- One layer of the wall round a robot's controller board. Three are used: one under the board, two on it.
- Datum: the board's middle. The board is 80 × 70 mm, x along its length.
- Eight M3 screws clamp the stack at x = ±36, y = ±31.5 and ±22.5 mm.
- At the edge x = +40 a micro USB socket sits at y = 11, and a battery socket, 6 mm wide and 4.8 mm high, at y = 1.5. Plugs enter from outside, and the USB socket's legs reach below the board.
- Other connectors on the board reach x = -36.6 and y = +30.8 and must stay clear. One comes to x = -31.4 beside the screws at that end.
- The layer may not stand out past the board.
- Pressing in a plug puts 30 N on the stack.
- 1,500 a year.

A flat ring in 3 mm acrylic, laser-cut, does this without a mould. Two layers on the board give 6 mm of height, enough for the 4.8 mm battery socket.

The outline follows the board. The walls are 3 mm wide, but 2.4 mm at x = -40, which leaves 1 mm beside the connectors there. At each corner a block 8 mm wide takes two of the screws, with 2.4 mm of material on either side of a 3.2 mm hole. Its inner face at x = -32 still clears the nearest connector by 0.6 mm.

The wall at x = +40 is open from y = -2.5 to 16.5, one gap for both sockets. The layer under the board has the same gap for the USB socket's legs, so all three are one piece. The gap leaves a thin finger of wall, 16 mm long, on one side. It is fragile until the stack is clamped, so it needs care in packing.

The part in OpenSCAD (millimetres):

```openscad
// Port frame.

$fn = 96;

GRID = 9;
SHEET = 3;  // extruded, within 5 %; screws on it take 0.15 N m (250 N, under 15 MPa), and their lock nuts and patches hold without more
HOLE = 3.2;  // for M3 screws and 3 mm push rivets
MARGIN = 4;  // last hole to the edge
CASE_L = 80;
CASE_W = 70;
CASE_WALL = 3;
CASE_FRONT = 2.4;
CASE_R = 2.5;
CASE_SCREWS = [for (a = [-1, 1], b = [-1, 1]) [a * 4 * GRID, b * 3.5 * GRID]];
MOUNT_SCREWS = [for (a = [-1, 1], b = [-1, 1]) [a * 4 * GRID, b * 2.5 * GRID]];
REAR_GAP = [-2.5, 16.5];

module case_outline() {
    difference() {
        offset(r = CASE_R)
            square([CASE_L - 2 * CASE_R, CASE_W - 2 * CASE_R], center = true);
        for (p = concat(CASE_SCREWS, MOUNT_SCREWS))
            translate(p) circle(d = HOLE);
    }
}

// The opening of a frame, between its four corner blocks.
module case_room() {
    r = 1;
    offset(r = r) offset(r = -2 * r) offset(delta = r)
        difference() {
            translate([(CASE_FRONT - CASE_WALL) / 2, 0])
                square([CASE_L - CASE_WALL - CASE_FRONT, CASE_W - 2 * CASE_WALL], center = true);
            for (p = MOUNT_SCREWS)
                translate([p.x, sign(p.y) * 3 * GRID])
                    square([2 * MARGIN, GRID + 2 * MARGIN], center = true);
        }
}

module case_frame() {
    difference() {
        case_outline();
        case_room();
    }
}

linear_extrude(SHEET)
    difference() {
        case_frame();
        // for the USB socket's legs and for the plugs
        translate([CASE_L / 2, (REAR_GAP[0] + REAR_GAP[1]) / 2])
            square([4 * CASE_WALL, REAR_GAP[1] - REAR_GAP[0]], center = true);
    }
```
